Below the waist of a transfer bay, where a shuttle moves wafer carriers, three fields in each line need no access and are to be closed for good, which takes 180 closures a year. A field measures 2,395 mm between a flush post at one end and the next cabinet at the other, and 835 from the cabinet's underside to the waist seam; the frame's waist rail, 60 high, is centred on that seam, a sill rail of the same height rises from the underside, and the faces of both lie 20 behind the finished skin. The closure has to line up with doors that leave seams of 8 upright and 6 level, and keep people's hands out, in an air-conditioned hall.

A field that is never opened needs neither hinge nor latch, so I close it with one sheet welded to the frame. It is 1.5 mm DC01, laser-cut, folded and powder coated with the cabinet.

The face is 2,387 × 829. That leaves 4 at each end and 3 above and below, half of each seam that the doors keep.

Only the two long edges are folded, 20 deep with an inside radius of 3. The upper flange reaches back to the waist rail, is welded to it and brings the face level with the doors. The lower one stiffens the long bottom edge, which would wave as a bare 1.5 mm sheet. It meets the sill rail and is welded there too: held by the upper flange alone, the sheet would give about 67 mm at the bottom when 50 N draw it outward, which would let a hand in. This weld is laid from below, where the rail's round corner, of radius 6, leaves a gap of up to 0.8 for it to fill. The short ends lie close beside their neighbours and stay flat, which saves two folds and leaves no corners to close.

The model, in build123d:

```python
"""Bay rear panel."""

import functools
from collections import namedtuple
from build123d import *

RIGHT = (1, 0, 0)
BACK = (0, 1, 0)
UP = (0, 0, 1)
CUT = Mode.SUBTRACT
SKIRT = 130  # floor to the underside of every cabinet
Section = namedtuple("Section", "w h wall")
RAIL = Section(60, 60, 3)
BAR = RAIL.w
SKIN = 20  # face of the doors to face of the rails
SHEET = 1.5
PANEL_BEND = 3
LONG_FOLD = 1500
DOOR_GAP = 4
ROW_GAP = 3
BAY_LENGTH = 2455
WAIST_SEAM = 965
DC01 = "steel DC01"
WHITE = "#f2f2f2 paint"
PIECES = {}


def listed(entry):
    def mark(make):
        make = functools.cache(make)
        folder = make.__name__.removeprefix("make_")
        make.piece = folder.replace("_", " ").capitalize()
        PIECES[make.piece] = entry if "bought" in entry else {"folder": folder, **entry}
        return make
    return mark


def made(material, finish, **more):
    return listed({"material": material, "finish": finish, **more})


def rods(starts, way, d, length, mode=Mode.ADD):
    if starts:
        with Locations(*[Plane(p, z_dir=way) for p in starts]):
            Cylinder(d / 2, length, align=(Align.CENTER, Align.CENTER, Align.MIN), mode=mode)


def drill(starts, way, d, depth):
    rods(starts, way, d, depth, CUT)


@functools.cache
def rounded(w, h, r):
    with BuildSketch() as outline:
        RectangleRounded(w, h, r)
    return outline.face()


def bosses(starts, way, w, h, r, length, mode=Mode.ADD):
    """Bars with round corners; w lies along x, or along y if the bars run along x."""
    extrude([Plane(p, x_dir=BACK if way[0] else RIGHT, z_dir=way) * rounded(w, h, r) for p in starts], length, dir=way, mode=mode)


def openings(cuts, z0, z1):
    """Cuts round (x, y, d) and square (x, y, w, h) openings from z0 to z1."""
    for size in dict.fromkeys(cut[2:] for cut in cuts):
        starts = [(*cut[:2], z0) for cut in cuts if cut[2:] == size]
        if len(size) == 1:
            drill(starts, UP, *size, z1 - z0)
        else:
            bosses(starts, UP, *size, min(2 * (z1 - z0), min(size) / 4), z1 - z0, CUT)


def beside(points, offset):
    """The corners of a line that runs to the left of these."""
    path = [Vector(*p) for p in points]
    lefts = [Vector(a.Y - b.Y, b.X - a.X).normalized() for a, b in zip(path, path[1:])]
    return [tuple(p + (a + b) * (offset / (1 + a.dot(b))))[:2] for p, a, b in zip(path, lefts[:1] + lefts, lefts + lefts[-1:])]


def folded(points, t, plane, r=None):
    """The section of a folded sheet: points are the corners of one face, the metal lies to their left, and r is the inside radius."""
    r = r or t
    path = [Vector(*p) for p in points]
    ways = [(b - a).normalized() for a, b in zip(path, path[1:])]
    other = [Vector(p) for p in beside(points, t)]
    outer_inner = [(p, q) if a.cross(b).Z > 0 else (q, p) for p, q, a, b in zip(path[1:], other[1:], ways, ways[1:])]
    with BuildSketch(plane) as section:
        Polygon(*path, *other[::-1], align=None)
        for radius, bends in zip((r + t, r), zip(*outer_inner)):
            fillet([v for v in section.vertices() if any((Vector(v) - p).length < 0.01 for p in bends)], radius)
    return section.sketch


def flanged(width, depth):
    return [(width / 2, -depth), (width / 2, 0), (-width / 2, 0), (-width / 2, -depth)]


def channel(w, h, depth=SKIN, cuts=(), level=False):
    """A fixed panel about the middle of its face, which lies on z = 0 with y up; it is folded toward -z only at the two edges that are welded to the frame, the upright or the level ones."""
    plane, across_, along_ = (Plane.YZ, h, w) if level else (Plane.XZ, w, h)
    with BuildPart() as panel:
        extrude(folded(flanged(across_, depth), SHEET, plane, PANEL_BEND if along_ > LONG_FOLD else SHEET), along_ / 2, both=True)
        openings(cuts, -SHEET, 0)
    return panel.part


def cladding(width, height):
    """A fixed panel from rail to rail, which leaves a seam all round."""
    return channel(width - 2 * DOOR_GAP, height - 2 * ROW_GAP, level=True)


@made(DC01, WHITE)
def make_bay_rear_panel():
    return cladding(BAY_LENGTH - BAR, WAIST_SEAM - SKIRT)  # its upper flange is welded to the waist rail, its lower one to the sill rail


result = make_bay_rear_panel()
```
